Job: join a panning camera head to the deck below it, let it turn ±175°, and take the pan drive. Datum: the pan axis, with z = 0 at the head's underside, mm.

- Head floor: 1.5 thick, with a 12.16 centre hole and three 2×6 tapping screws from above, on radius 8.2 at 90°, 210° and 330°.
- Deck: bore 22.25 from z -1 to -4.3, open below. A separate thrust ring carries the head's weight.
- Drive: pinion of 22 teeth, module 0.6, 20°, in PA6, on an axis 19.8 away, teeth from z -7.7 to -4.5. Peak torque on this piece is 25 mN m.
- A cable with a plug of 8 × 2.8 passes end on along the axis and must not chafe.
- The motor below starts at z -11.7.

People will lift the robot by its head, which pulls with 4 N. Yearly need: 60,000, indoors.

One moulding can be journal, gear, retainer and cable tube, which keeps them concentric. I use acetal: it slides dry in the deck and runs well against the PA6 pinion.

The centre distance asks for 2 x 19.8/0.6 - 22 = 44 teeth. The gear is wider than the deck's bore, so the piece goes in from below and then holds the head down. A 24.4 mm collar just above the teeth does the touching, with 0.3 mm of float. At 4 N its pressure is below 0.1 MPa.

The journal is 22 mm, 0.25 mm under the bore. Inside, a tube with a way of about 9.6 mm passes the plug; its inner edges are rounded at both ends for the cable. The tube stands 1.5 mm above the top face and centres the head's floor.

Three bosses take the screws, with 4.5 mm of thread each. The core forms gear, bosses and tube, so the teeth need no slides.

CAD program (CadQuery, mm):

```python
"""Turntable. The pan axis is z; the head's underside, z = 0 in the brief, lies at z = 34.7 here."""

import math
import cadquery as cq

WALL = 1.5
DRAFT = 0.7
BOSS_D = 4.2
PILOT_D = 1.6
STEP_SHOULDER = 4
PAN_FACE = 23
PAN_D = 22
PAN_FLANGE_D = 24.4
PAN_COLLAR_Z = 30.4
PAN_FLOAT = 0.3
MODULE = 0.6
PAN_TEETH = 44
BACKLASH = 0.2
PINION_LOW = PAN_FACE + STEP_SHOULDER
PAN_SCREW_R, PAN_SCREWS_AT = 8.2, (90, 210, 330)
PAN_SCREWS = [(PAN_SCREW_R * math.cos(math.radians(a)), PAN_SCREW_R * math.sin(math.radians(a))) for a in PAN_SCREWS_AT]
WAY_D = 9.6
DOME_Z = 56
BOWL_LOW = -21.3


def sin(degrees):
    return math.sin(math.radians(degrees))


def cos(degrees):
    return math.cos(math.radians(degrees))


def tan(degrees):
    return math.tan(math.radians(degrees))


def spur_gear(teeth, z):
    """Involute teeth at 20 degrees with a tooth on +y; each flank is one arc through three points of the involute."""
    pitch = MODULE * teeth / 2
    base, root, tip = pitch * cos(20), pitch - 1.25 * MODULE, pitch + MODULE
    start = max(base, root)

    def involute(radius):
        angle = math.acos(min(base / radius, 1))
        return math.degrees(math.tan(angle) - angle)

    def flank(radius, middle, side):
        half = 90 / teeth - math.degrees(BACKLASH / 4 / pitch) + involute(pitch) - involute(radius)
        return radius * cos(middle + side * half), radius * sin(middle + side * half)

    shape = cq.Workplane("XY", origin=(0, 0, z)).moveTo(*flank(start, 90, -1))
    for k in range(teeth):
        middle = 90 + k * 360 / teeth
        if k:
            shape = shape.lineTo(*flank(start, middle, -1))
        shape = (
            shape.threePointArc(flank(pitch, middle, -1), flank(tip, middle, -1))
            .lineTo(*flank(tip, middle, 1))
            .threePointArc(flank(pitch, middle, 1), flank(start, middle, 1))
        )
    return shape.close()


def make_turntable():
    """Journal, gear and harness tube in one; the gear also retains the head"""
    top, flange, low, way = DOME_Z + BOWL_LOW, PAN_COLLAR_Z - PAN_FLOAT, PINION_LOW + 0.2, WAY_D / 2

    gear = spur_gear(PAN_TEETH, low).moveTo(0, 0).circle(PAN_D / 2 - 1).extrude(flange - 0.2 - low)

    section = [
        (way + 0.08, low), (way + 1.15, low), (way + 1.22, top - WALL), (PAN_D / 2 - 1.3, top - WALL), (PAN_D / 2 - 1.23, low), (PAN_FLANGE_D / 2, low),
        (PAN_FLANGE_D / 2, flange), (PAN_D / 2, flange), (PAN_D / 2 - 0.05, top - 0.3), (PAN_D / 2 - 0.35, top), (way + 1.2, top),
        (way + 1.2, top + WALL - 0.3), (way + 0.9, top + WALL), (way - 0.02, top + WALL),
    ]
    bore_ends = cq.selectors.RadiusNthSelector(0) + cq.selectors.RadiusNthSelector(1)
    journal = (
        cq.Workplane("XZ")
        .polyline(section)
        .close()
        .revolve(360, (0, 0, 0), (0, 1, 0))
        .edges(bore_ends)
        .fillet(0.7)
    )

    length = top - low - 2.5
    boss_r = (BOSS_D + 0.6) / 2
    boss = cq.Solid.makeCone(boss_r, boss_r + length * tan(DRAFT), length)
    bosses = (
        cq.Workplane("XY", origin=(0, 0, low + 1.5))
        .pushPoints(PAN_SCREWS)
        .eachpoint(lambda loc: boss.moved(loc), True)
    )
    pilots = cq.Workplane("XY", origin=(0, 0, low)).pushPoints(PAN_SCREWS).circle(PILOT_D / 2).extrude(9)

    return gear.union(journal).union(bosses).cut(pilots)


result = make_turntable()
```
